- End cover of a router spindle. It lets in cooling air, keeps fingers off the fan and carries the 220 V power socket.
- Datum: the rear face of an 80 mm sleeve. A fan shroud's 77 mm rim lies flush in it and must be held down. Behind the datum the shroud is 73.6 mm across for 2 mm, with guides round the screws up to 14 mm.
- Four M4 threads face rearward at 34.5 mm radius, 30 mm in front.
- Socket: M19 x 1 with flats 18 mm apart. Its 22 mm flange lies outside, with 8 mm of thread in front of it for the wall, an earth tag and two 2 mm nuts, 22 mm across flats, turned by box spanner. It projects 8.5 mm, to no more than 73 mm behind the datum.
- A tug on the plug puts 100 N sideways on the socket.
- The ducts downstream total 500 mm².
- Mouldings must come from plain open-and-shut tools.
- 3,000 a year.

The end wall has to be open for air and still stiff enough for a socket that gets pulled. It has four rings of slots, each 2 mm wide, too narrow for a finger. They give about 740 mm², more than the ducts need.

Eight spokes, 3 mm wide, carry the socket. Gussets on their inner side rise to 9 mm and run into a ring rib. They start 15.6 mm from the axis, which leaves room for the box spanner. Whether they hold the 100 N is to be tested.

The socket's hole has two flats, 18.2 mm apart, so it cannot turn. The wall is 3 mm, which leaves 5 mm of thread for nuts and tag.

The cap is 26 mm deep, to house the socket's back and the leads. Its screw heads bear 8.5 mm deep in bosses. They are 4 mm high, so their tops lie 4.5 mm below the rear face, about 1 mm deeper than their pockets break out through the 8 mm rounded edge.

PBT-GF30 V0 is stiff, insulating and flame-retardant. With 1 degree of draft on its walls and gussets, half a degree on the ring rib, and all of them along the axis, it leaves a plain mould.

The model, in build123d:

```python
"""Rear cap."""

from math import radians, tan
from build123d import *

UP = (Align.CENTER, Align.CENTER, Align.MIN)
BODY_D = 80
SCREWS, SCREW_R = 4, 34.5
CLEARANCE = {3: 3.4, 4: 4.5}
HEAD_BORE = 7.5
CAP_L, CAP_ROUND, DRAFT = 26, 8, 1
VENT_RS, VENT_W, SPOKES, SPOKE_W = (12.5, 16.5, 20.5, 24.5), 2, 8, 3
CAP_HEAD_DEPTH = 8.5
CAP_WALL, BOSS_D, RING_RIB_BORE = 3, 11.5, 52
GUSSET_FROM, GUSSET_H, GUSSET_T = 15.6, 9, 1.8  # they leave room for a box spanner on the socket's nuts
SOCKET_D = 19
SOCKET_ANGLE = 45
SOCKET_AF = 18
SOCKET_PLAY = 0.2


def cone(d, length, angle):
    """The diameter that a cone of d has grown to after length."""
    return d + 2 * length * tan(radians(angle))


def half_section(outside, inside):
    Polygon(*[(d / 2, z) for d, z in outside + inside[::-1]], align=None)


def double_d(d, across, angle=0):
    with BuildSketch() as section:
        Circle(d / 2)
        Rectangle(across, 2 * d, rotation=angle, mode=Mode.INTERSECT)
    return section.sketch


def grille(radii, width, spokes, spoke_width):
    with BuildSketch() as slots:
        for r in reversed(radii):
            Circle(r + width / 2)
            Circle(r - width / 2, mode=Mode.SUBTRACT)
        with PolarLocations(0, spokes // 2, angular_range=180):
            Rectangle(BODY_D, spoke_width, mode=Mode.SUBTRACT)
    return slots.sketch


def cup(d, depth, corner):
    """A drafted cup-shaped solid that hangs from z = 0."""
    with BuildPart() as body:
        with BuildSketch(Plane.XZ) as side:
            half_section([(d, 0), (cone(d, -depth, DRAFT), -depth)], [(0, 0), (0, -depth)])
            fillet(side.vertices().group_by(Axis.Y)[0].sort_by(Axis.X)[-1], corner)
        revolve(axis=Axis.Z)
    return body.part


def gusset():
    """Stiffens a spoke of the grille against a pull on the plug."""
    end = (RING_RIB_BORE + GUSSET_T) / 2
    with BuildPart() as rib:
        with BuildSketch():
            Rectangle(BODY_D, GUSSET_T)
        extrude(amount=GUSSET_H + 1, taper=DRAFT)
        with BuildSketch(Plane.XZ):
            Polygon((GUSSET_FROM, 0), (end, 0), (end, GUSSET_H), (GUSSET_FROM + 0.1, 0.5), align=None)
        extrude(amount=GUSSET_T, both=True, mode=Mode.INTERSECT)
    return rib.part


def cap_room():
    """The cap's hollow, round the screw bosses, the ring rib and the gussets."""
    floor = CAP_WALL - CAP_L
    with BuildPart() as room:
        add(cup(BODY_D - 2 * CAP_WALL, -floor, CAP_ROUND - CAP_WALL))
        with BuildSketch(Plane.XY.offset(floor)):
            with PolarLocations(SCREW_R, SCREWS):
                Circle(BOSS_D / 2)
        extrude(amount=CAP_HEAD_DEPTH, taper=DRAFT, mode=Mode.SUBTRACT)
        with BuildSketch(Plane.XY.offset(floor)):
            Circle(RING_RIB_BORE / 2 + GUSSET_T)
            Circle(RING_RIB_BORE / 2, mode=Mode.SUBTRACT)
        extrude(amount=GUSSET_H + 1, taper=DRAFT / 2, mode=Mode.SUBTRACT)
        with Locations((0, 0, floor)), PolarLocations(0, SPOKES):
            add(gusset(), mode=Mode.SUBTRACT)
    return room.part


def socket_hole():
    """Its flats keep the socket from turning."""
    return double_d(SOCKET_D + SOCKET_PLAY, SOCKET_AF + SOCKET_PLAY, SOCKET_ANGLE)


with BuildPart() as cap:
    add(cup(BODY_D, CAP_L, CAP_ROUND))
    add(cap_room(), mode=Mode.SUBTRACT)
    with BuildSketch(Plane.XY.offset(-CAP_L)):
        add(grille(VENT_RS, VENT_W, SPOKES, SPOKE_W))
        add(socket_hole())
    extrude(amount=CAP_WALL, mode=Mode.SUBTRACT)
    with Locations((0, 0, CAP_HEAD_DEPTH - CAP_L)), PolarLocations(SCREW_R, SCREWS):
        Cone(cone(HEAD_BORE, CAP_HEAD_DEPTH, DRAFT) / 2, HEAD_BORE / 2, CAP_HEAD_DEPTH, align=(Align.CENTER, Align.CENTER, Align.MAX), mode=Mode.SUBTRACT)
        Cylinder(CLEARANCE[4] / 2, CAP_WALL, align=UP, mode=Mode.SUBTRACT)

result = cap.part
```
